Job: close the top of a pneumatic gripper's cylinder. Positions are from the centre of the gripper's top face, which is 84 × 48 mm.

- Below: the housing, with an oval bore of 60 × 28 mm and a 0.5 mm gasket. Air pressure is 6 bar, at most 8.
- Two M4 screws at (±36, 0) keep the cover in place until the adapter is fitted; air is let in only after that.
- Above: a flat adapter lies on the cover, so nothing may stand out.
- Four M4 screws pass from the housing to the adapter at (±12, ±18.5).
- Two 4 mm pins at (34, 17) and (−34, −17) stand 10.5 mm out of the housing. They locate it to the adapter and need at least 4 mm in it.
- 100 a year.

The adapter's four screws clamp the cover along the bore's long sides. The air lifts it off the housing and against the adapter. If the adapter held it only along the two rows of screws, it would span the 37 mm between them. Even with 8 bar over that whole width, it bends with 0.8 × 37² / 8 = 137 N mm for each millimetre of length. A 5 mm plate has 4.2 mm³ there, which gives 33 MPa, low for 6061-T6.

The pins set the upper limit. With 5 mm of cover and the gasket they still enter the adapter by about 5 mm.

So the cover is a flat plate of 84 × 48 × 5 mm, laser cut, tumbled and anodised. The two M4 screws at its ends are countersunk, with heads 0.25 mm under the face, and the adapter lies flat on it.

The other six holes are all 4.5 mm. For the pins that is deliberate: they pass freely, so the housing is located by the adapter itself and not by the cover.

The part in build123d (millimetres):

```python
"""Gripper cover."""

import math
from functools import cache
from build123d import *

SINK = 0.25  # a countersunk head lies this far under its face
GRIP_TOP_W = 84
GRIP_D = 48
COVER_T = 5
COVER_SCREW_X = 36
GRIP_SCREW = (12, 18.5)
GRIP_DOWELS = ((34, 17), (-34, -17))
CLEARANCE = {2.5: 2.9, 3: 3.4, 4: 4.5, 5: 5.5, 6: 6.6, 8: 9, 10: 11}
DOWN = (Align.CENTER, Align.CENTER, Align.MAX)
FLIP = Rot(180, 0, 0)


def outline(*corners, on=Plane.XY):
    """A sketch through corners (u, v). A third number chamfers that corner, a negative one rounds it."""
    with BuildSketch(on) as sketch:
        Polygon(*[c[:2] for c in corners], align=None)
        for u, v, size in (c for c in corners if len(c) > 2):
            corner = min(sketch.vertices(), key=lambda p: math.hypot(p.X - u, p.Y - v))
            chamfer(corner, size) if size > 0 else fillet(corner, -size)
    return sketch.sketch


def half(*corners):
    """The half section of a turned piece, from corners (diameter, z)."""
    return outline(*[(c[0] / 2, *c[1:]) for c in corners], on=Plane.XZ)


@cache
def turned(*corners):
    with BuildPart() as part:
        revolve(half(*corners), Axis.Z)
    return part.part


def ring(outside, bore, z0, z1):
    return turned((bore, z0), (outside, z0), (outside, z1), (bore, z1))


def plain(d, depth):
    """A drilled hole. Like all holes it has its mouth at z = 0 and runs toward -z."""
    return ring(d, 0, -depth, 1)


def sunk(m, depth, hole=None):
    """Clearance and countersink for ISO 10642."""
    mouth, hole = 2.24 * m + 2 * SINK, hole or CLEARANCE[m]
    return turned((0, 0.01), (mouth + 0.02, 0.01), (hole, (hole - mouth) / 2), (hole, -depth), (0, -depth))


def cut(hole, places):
    with Locations(*places):
        add(hole, mode=Mode.SUBTRACT)


def on_face(points, z, down=False):
    return [Pos(x, y, z) * (FLIP if down else Pos()) for x, y in points]


def corners_of(x, y):
    return [(x, y), (-x, y), (-x, -y), (x, -y)]


with BuildPart() as cover:
    Box(GRIP_TOP_W, GRIP_D, COVER_T, align=DOWN)
    cut(sunk(4, COVER_T), on_face([(COVER_SCREW_X, 0), (-COVER_SCREW_X, 0)], 0))
    cut(plain(CLEARANCE[4], COVER_T), on_face([*corners_of(*GRIP_SCREW), *GRIP_DOWELS], 0))

result = cover.part
```
